We need 60,000 a year of the plate that closes the back of a flat stepper motor and guides its rear bearing. Measure from the outer face inward, on the shaft axis. A 7 × 2.5 mm bearing lies from 0.75 to 3.25 mm, slides, carries 11.5 N across, and has a 6.9 mm wave washer 0.25 mm high behind it. A stator with 32.99 mm arcs starts at 3.0; its air gap is 0.06 mm. Winding ends, 24.7 mm across an octagon, come to 1.35 over a 0.1 mm film. Under the top edge a terminal board 11.4 mm wide, its upper corners cut off by 1.5 mm, reaches 16.35 mm above the axis, and its wire joints come to 1.45. The rotor's face turns at 3.0 too, with a 10.6 mm recess round the bearing. Four M2 countersunk screws with 3.8 mm heads, on the diagonals of a 32 mm circle, must sit 0.6 deep. A lead bush leaves through the top edge: its crush ribs measure 6.67 mm across at 2.35 and reach 1.06, and its 8 mm flange wedges 17 mm above the axis. The case may be 31 mm wide.

The bearing and the stator must share one centre to keep a 0.06 mm gap even. I die-cast the plate in A380 and then turn the 33 mm spigot, the land at 3.0 mm and the 7 mm seat in one chucking. The seat ends at a 0.5 mm lip, which leaves exactly the washer's 0.25 mm behind the bearing. The outer face has no such duty and stays as cast.

A notch 6.5 mm wide at its floor opens the top edge for the bush. Its sides lean 2° for the die, and at the ribs it is 0.04 mm a side too narrow, so the bush is gripped. The floor, 1.1 mm from the outer face, squeezes the back ribs by the same amount.

The screws pass 2.2 mm holes. Each 90° countersink starts 0.7 mm down below a 4 mm counterbore, which sets the head 0.6 mm under the face.

The model, in CadQuery:

```python
"""Rear plate."""

from math import cos, radians, sin, sqrt, tan
import cadquery as cq

WIDTH = 28
ARCH_R = 18.6
FOOT_R = 2
SHOULDER_R = 1.2
PLATE_H = 4
LAND_H = 3  # the stator bears here
PARTING_H = 3.05  # the widest line of a plate; the gate lies just above the land, and is turned away with its stock
REAR_CHAMFER = 0.3
OUTER_DRAFT = 2
INNER_DRAFT = 6
FLOOR = 1.1
FLOOR_R = 0.5
POCKET_APOTHEM = 13  # at the rim
BAY_W = 13.2  # room under the arch for the wire joints
BAY_Y = 17.1
BAY_CORNER = (2.1, 1)
POCKET_CORNER_R = 1
BOSS_D = 9.6
LIP_D = 6.2
LIP_T = 0.5
SPIGOT_D = 33
LEAD_IN = 0.3
NOTCH_W = 6.5
SCREW_PCD = 32
SCREW_HEAD_D = 3.8
SCREW_HEAD_RIM = 0.2
SCREW_SUNK = 0.6
SCREW_HOLE_D = 2.2
SCREW_CBORE_D = 4
SCREW_RELIEF_D = 2.6
CBORE_DEPTH = SCREW_SUNK + SCREW_HEAD_RIM - (SCREW_CBORE_D - SCREW_HEAD_D) / 2
POLES = 8
BEARING_D = 7


def polar(r, angle):
    return r * cos(radians(angle)), r * sin(radians(angle))


SCREW_ANGLES = [45 + 90 * k for k in range(4)]
SCREWS = [polar(SCREW_PCD / 2, a) for a in SCREW_ANGLES]


def plate_outline():
    """A square with one side drawn out into an arch."""
    x = WIDTH / 2
    shoulder = sqrt(ARCH_R**2 - x**2)
    return (
        cq.Sketch()
        .segment((-x, -x), (x, -x))
        .segment((x, -x), (x, shoulder))
        .arc((x, shoulder), (0, ARCH_R), (-x, shoulder))
        .segment((-x, shoulder), (-x, -x))
        .assemble()
        .vertices("<Y")
        .fillet(FOOT_R)
        .reset()
        .vertices(">Y")
        .fillet(SHOULDER_R)
        .reset()
    )


def coil_pocket():
    """The room for the coil ends, and the bay under the arch."""
    x, (dx, dy) = BAY_W / 2, BAY_CORNER
    mouth = POCKET_APOTHEM * sqrt(2) - x  # where the bay meets the octagon
    corner_r = POCKET_APOTHEM / cos(radians(180 / POLES))
    points = [(x, mouth), (x, BAY_Y - dy), (x - dx, BAY_Y), (dx - x, BAY_Y), (-x, BAY_Y - dy), (-x, mouth)]
    points += [polar(corner_r, (k + 0.5) * 360 / POLES) for k in range(3, POLES + 1)]
    rim = cq.Sketch().polygon(points + points[:1]).vertices().fillet(POCKET_CORNER_R).reset()
    boss = (
        cq.Workplane("XY", origin=(0, 0, FLOOR))
        .circle(BOSS_D / 2 + (LAND_H - FLOOR) * tan(radians(INNER_DRAFT)))
        .extrude(PLATE_H - FLOOR, taper=INNER_DRAFT)
    )
    return (
        cq.Workplane("XY", origin=(0, 0, PLATE_H))
        .placeSketch(rim)
        .extrude(FLOOR - PLATE_H, taper=INNER_DRAFT)
        .cut(boss)
        .faces("<Z")
        .edges()
        .fillet(FLOOR_R)
    )


def plate_skin():
    """The outside of a plate, drafted both ways from its parting line."""
    parting = cq.Workplane("XY", origin=(0, 0, PARTING_H)).placeSketch(plate_outline())
    rim = parting.extrude(PLATE_H - PARTING_H, taper=OUTER_DRAFT)
    return (
        cq.Workplane("XY", origin=(0, 0, PARTING_H))
        .placeSketch(plate_outline())
        .extrude(-PARTING_H, taper=OUTER_DRAFT)
        .faces("<Z")
        .edges()
        .chamfer(REAR_CHAMFER)
        .union(rim)
    )


def screw_reliefs():
    """The rim stands clear of the screws."""
    return (
        cq.Workplane("XY", origin=(0, 0, PLATE_H))
        .pushPoints(SCREWS)
        .circle(SCREW_RELIEF_D / 2 + (PLATE_H - LAND_H) * tan(radians(INNER_DRAFT)))
        .extrude(LAND_H - PLATE_H, taper=INNER_DRAFT)
    )


def bush_notch():
    """Notch for the lead bush."""
    x = NOTCH_W / 2
    top = x + PLATE_H * tan(radians(OUTER_DRAFT))
    return (
        cq.Workplane("XZ", origin=(0, BAY_Y - 1, FLOOR))
        .polyline([(-x, 0), (x, 0), (top, PLATE_H), (-top, PLATE_H)])
        .close()
        .extrude(-4)
    )


def turned_seats():
    """Spigot, land, bearing seat and lip: one chucking, so the air gap is even."""
    spigot, seat, lip = SPIGOT_D / 2, BEARING_D / 2, LIP_D / 2
    return (
        cq.Workplane("XZ")
        .polyline([(0, 0), (lip, 0), (lip, LIP_T), (seat, LIP_T), (seat, LAND_H - LEAD_IN), (seat + LEAD_IN, LAND_H), (spigot, LAND_H),
                   (spigot, PLATE_H - LEAD_IN), (spigot + LEAD_IN, PLATE_H), (0, PLATE_H)])
        .close()
        .revolve(360, (0, 0, 0), (0, 1, 0))
    )


plate = (
    plate_skin()
    .cut(coil_pocket())
    .cut(screw_reliefs())
    .cut(bush_notch())
    .cut(turned_seats())
)
plate = (
    plate.copyWorkplane(cq.Workplane("XY"))
    .pushPoints(SCREWS)
    .circle(SCREW_CBORE_D / 2)
    .cutBlind(CBORE_DEPTH)
)
plate = (
    plate.copyWorkplane(cq.Workplane(cq.Plane((0, 0, CBORE_DEPTH), (1, 0, 0), (0, 0, -1))))
    .pushPoints(SCREWS)
    .cskHole(SCREW_HOLE_D, SCREW_CBORE_D, 90)
)

result = plate
```
